This is the sprung front half of a robot vacuum's side wall; it reports knocks and takes 100 N at its nose, 22 mm up. From the robot's centre on the floor, y forward: a strip below is screwed on at radius 152, at 12, 38, 66, 114, 142 and 168 degrees, its top at z 21.8; two 6.5 mm springs push on it at x ±61.8, y 141.2, z 40; switch plungers end at x ±48, y 136, z 59.5 and trip after 0.6 mm. A cover of radius 150, underside z 77.3, has 2.8 mm pegs at (±145.2, 14) down to z 74.5. The chassis wall inside has radius 143.6 and ends at z 62, but between x ±57 it is cut down to z 50, which lets the strikers reach the switches; the rear wall's edge slopes from y -17.7 at z 36 to -2.9 at z 79. It moves 4 mm back and 2.1 sideways. A 76 x 13 mm infrared window centres on z 61.5. Volume is 60,000 a year; the robot may be 355 mm across.

A large visible shell with bosses, spring seats and strikers, 60,000 times a year, calls for injection moulding, and ABS takes knocks and a good surface. The wall is 2.2 mm thick and leans about one degree, from radius 158.5 to 157.4, so it leaves the mould. A bead at the foot stands out to radius 160, so furniture meets the bumper low down, near the strip that passes the load on.

The strikers stand at y 136.4. That leaves 0.4 mm of free travel, and with the switch's 0.6 the signal comes after 1 mm. A thin ledge runs in under the cover and hides the gap. Notches in it hook behind the pegs and hold the bumper against its springs. Their outer flanks are 40 degree cams, so 2.1 mm of sideways push becomes 2.1 / tan 40 = 2.5 mm backward at that end. Small cones centre the springs. Slides form the window, the spring seats and the tops of the screw bosses.

The model, in CadQuery:

```python
"""Bumper."""

from math import atan2, cos, degrees, radians, sin, tan
import cadquery as cq

DRAFT = 0.6
THIN_CORNER_R = 0.8


def polar(r, angle, centre=(0, 0)):
    return centre[0] + r * cos(radians(angle)), centre[1] + r * sin(radians(angle))


def slant(height, draft=DRAFT):
    """How far a drafted wall leans over that height."""
    return height * tan(radians(draft))


BEAD_R, SKIN_R, SKIN_TOP_R = 160, 158.5, 157.4
SKIN_Z = 18
LEDGE_Z = 77
RIM_Z = 79
SKIN_WALL, SHOULDER_R, COVER_R = 2.2, 5, 150
SEAM_TOP_Y = 1.5
SEAM_FOOT_Y = -19.5
BUMP = 4
STRIP_CUP_Z = 21.8
BUMPER_BOSS_Z = 28.5
BUMPER_ANGLES = (12, 38, 66, 114, 142, 168)
BUMPER_SCREW_R = 152
UPPER_PEG = (145.2, 14)
PEG_D = 2.8
SWAY = 2.1
SWAY_CAM = 40
BUMPER_SPRING_X, BUMPER_SPRING_Z, BUMPER_SEAT_Y = 61.8, 40, (131.2, 141.2)
BUMPER_SWITCH_X = 48
STRIKER_Y = 136.4
WINDOW_X, WINDOW_Z = 38, (55, 68)
SMALL = (1.75, 2.5, 5)


def outline(*points):
    """A polygon; a point's third number is the radius of its corner."""
    corners = [p[:2] for p in points]
    sketch = cq.Sketch().polygon(corners + corners[:1])
    for x, y, *radius in points:
        if radius:
            sketch = sketch.vertices(cq.selectors.NearestToPointSelector((x, y, 0))).fillet(radius[0]).reset()
    return sketch


def revolved(*profile):
    """The solid that a profile of (radius, z) points sweeps round z."""
    return cq.Workplane("XZ").placeSketch(outline(*profile)).revolve(360, (0, 0, 0), (0, 1, 0))


def seam_y(z):
    """Where the bumper ends at that height."""
    return SEAM_FOOT_Y + (SEAM_TOP_Y - SEAM_FOOT_Y) * (z - SKIN_Z) / (RIM_Z - SKIN_Z)


def skin_r(z):
    return SKIN_R + (SKIN_TOP_R - SKIN_R) * (z - SKIN_Z) / (RIM_Z - SKIN_Z)


def skin_ring():
    """The wall with its shoulder, and the ledge that runs in under the top cover."""
    return revolved((SKIN_R - SKIN_WALL, SKIN_Z), (SKIN_R, SKIN_Z), (SKIN_TOP_R, RIM_Z, SHOULDER_R), (138, RIM_Z),
                    (138, LEDGE_Z - 1.3), (skin_r(74.6) - SKIN_WALL, 74.6, 2))


def peg_hook(x, y):
    """A notch that holds the bumper against its springs. It is open inward, and its outer flank is a cam."""
    r, cam = PEG_D / 2 + 0.05, radians(SWAY_CAM)
    notch = [(-12, -r), (r * (1 - sin(cam)) / cos(cam), -r), (r + SWAY, ((r + SWAY) * cos(cam) - r) / sin(cam)), (r + SWAY, r + BUMP + 0.5, 1), (-12, r + BUMP + 0.5)]
    return outline(*[(x + u, y + v, *radius) for u, v, *radius in notch])


def bumper_room(r, z):
    """The outline at height z of what a round part of the body sweeps in the bumper, as that gives way."""
    cammed = SWAY / tan(radians(SWAY_CAM))
    centres = [(SWAY, 0), (SWAY, cammed), (0, BUMP), (-SWAY, cammed), (-SWAY, 0)]
    following = centres[1:] + centres[:1]
    normals = [degrees(atan2(b[1] - a[1], b[0] - a[0])) - 90 for a, b in zip(centres, following)]
    wire = cq.Workplane("XY", origin=(0, 0, z)).moveTo(*polar(r, normals[-1], centres[0]))
    for a, b, before, after in zip(centres, following, normals[-1:] + normals, normals):
        middle = before + ((after - before) % 360) / 2
        wire = wire.threePointArc(polar(r, middle, a), polar(r, after, a)).lineTo(*polar(r, after, b))
    return wire.close().val()


body = skin_ring()
bead = revolved((SKIN_R - 1, SKIN_Z), (BEAD_R, SKIN_Z), (BEAD_R - 0.1, 23, 4), (SKIN_R - 1, 28))
bead_room = (
    cq.Workplane("XY")
    .polyline([(-165, 8), (-156, -12), (156, -12), (165, 8), (165, 170), (-165, 170)])
    .close()
    .extrude(30)
)
body = body.union(bead.intersect(bead_room))

cover_room = cq.Solid.makeLoft(
    [
        bumper_room(COVER_R + 0.3, RIM_Z + 1),
        bumper_room(COVER_R + 0.3 - slant(RIM_Z + 1 - LEDGE_Z), LEDGE_Z),
    ],
    True,
)
body = body.cut(cq.Workplane(obj=cover_room))
body = body.cut(cq.Workplane("XY", origin=(0, BUMP, 70)).circle(282.6 / 2).extrude(RIM_Z - 70))

behind_bumper = (
    cq.Workplane("YZ")
    .polyline([(seam_y(0), 0), (seam_y(90), 90), (-200, 90), (-200, 0)])
    .close()
    .extrude(170, both=True)
)
body = body.cut(behind_bumper)

# Screw bosses, their ribs, and pilot holes with a lead-in
boss_height = BUMPER_BOSS_Z - STRIP_CUP_Z
rib_end = SKIN_R - 1.5
rib = (
    cq.Workplane("XY", origin=((BUMPER_SCREW_R + rib_end) / 2, 0, BUMPER_BOSS_Z))
    .rect(rib_end - BUMPER_SCREW_R, 1.4)
    .extrude(-boss_height, taper=DRAFT)
)
boss_r = (SMALL[2] + slant(boss_height)) / 2
boss = revolved((0, STRIP_CUP_Z), (boss_r - slant(boss_height), STRIP_CUP_Z), (boss_r, BUMPER_BOSS_Z), (0, BUMPER_BOSS_Z))
pilot_r, pilot_end = SMALL[0] / 2, BUMPER_BOSS_Z - 1.3
pilot = revolved((0, STRIP_CUP_Z), (pilot_r + 0.3, STRIP_CUP_Z), (pilot_r, STRIP_CUP_Z + 0.4),
                 (pilot_r - slant(pilot_end - STRIP_CUP_Z), pilot_end), (0, pilot_end))
for angle in BUMPER_ANGLES:
    x, y = polar(BUMPER_SCREW_R, angle)
    body = body.union(rib.rotate((0, 0, 0), (0, 0, 1), angle))
    body = body.union(boss.translate((x, y, 0)))
    body = body.cut(pilot.translate((x, y, 0)))

hook = cq.Workplane("XY", origin=(0, 0, 72)).placeSketch(peg_hook(*UPPER_PEG)).extrude(RIM_Z - 72)
body = body.cut(hook).cut(hook.mirror("YZ"))

room = revolved((0, 0), (skin_r(0) - 1, 0), (skin_r(76) - 1, 76), (0, 76))

striker_y = STRIKER_Y - slant(17)
for x in (BUMPER_SWITCH_X, -BUMPER_SWITCH_X):
    striker = (
        cq.Workplane("XY", origin=(x, (striker_y + 156) / 2, 76))
        .rect(2.4, 156 - striker_y)
        .extrude(54 - 76, taper=DRAFT)
    )
    body = body.union(striker.intersect(room))

# Where the strikers' flanks meet the wall and the ledge
body = (
    body.edges()
    .filter(
        lambda e: e.Length() > 5
        and abs(abs(e.Center().x) - BUMPER_SWITCH_X) < 2
        and e.Center().y > 138
        and e.Center().z > 55
    )
    .fillet(THIN_CORNER_R)
)

seat_y = BUMPER_SEAT_Y[1]
inward = cq.Vector(0, -1, 0)
for x in (BUMPER_SPRING_X, -BUMPER_SPRING_X):
    seat = cq.Solid.makeCone(3.7, 3.7 - slant(150 - seat_y), 150 - seat_y, cq.Vector(x, 150, BUMPER_SPRING_Z), inward)
    body = body.union(cq.Workplane(obj=seat).intersect(room))
    # cones that find the springs
    finder = cq.Solid.makeCone(2.7, 2.7 - slant(1.5, 25), 1.5, cq.Vector(x, seat_y, BUMPER_SPRING_Z), inward)
    body = body.union(cq.Workplane(obj=finder))
    body = body.cut(
        cq.Workplane("XZ", origin=(x, seat_y + 1.5, BUMPER_SPRING_Z)).circle(1.5).extrude(seat_y + 1.5 - 130)
    )

# for the dock's beacon
window = (
    cq.Workplane("XZ", origin=(0, 170, sum(WINDOW_Z) / 2))
    .rect(2 * WINDOW_X, WINDOW_Z[1] - WINDOW_Z[0])
    .extrude(30)
    .edges("|Y")
    .fillet(4)
)
result = body.cut(window)
```
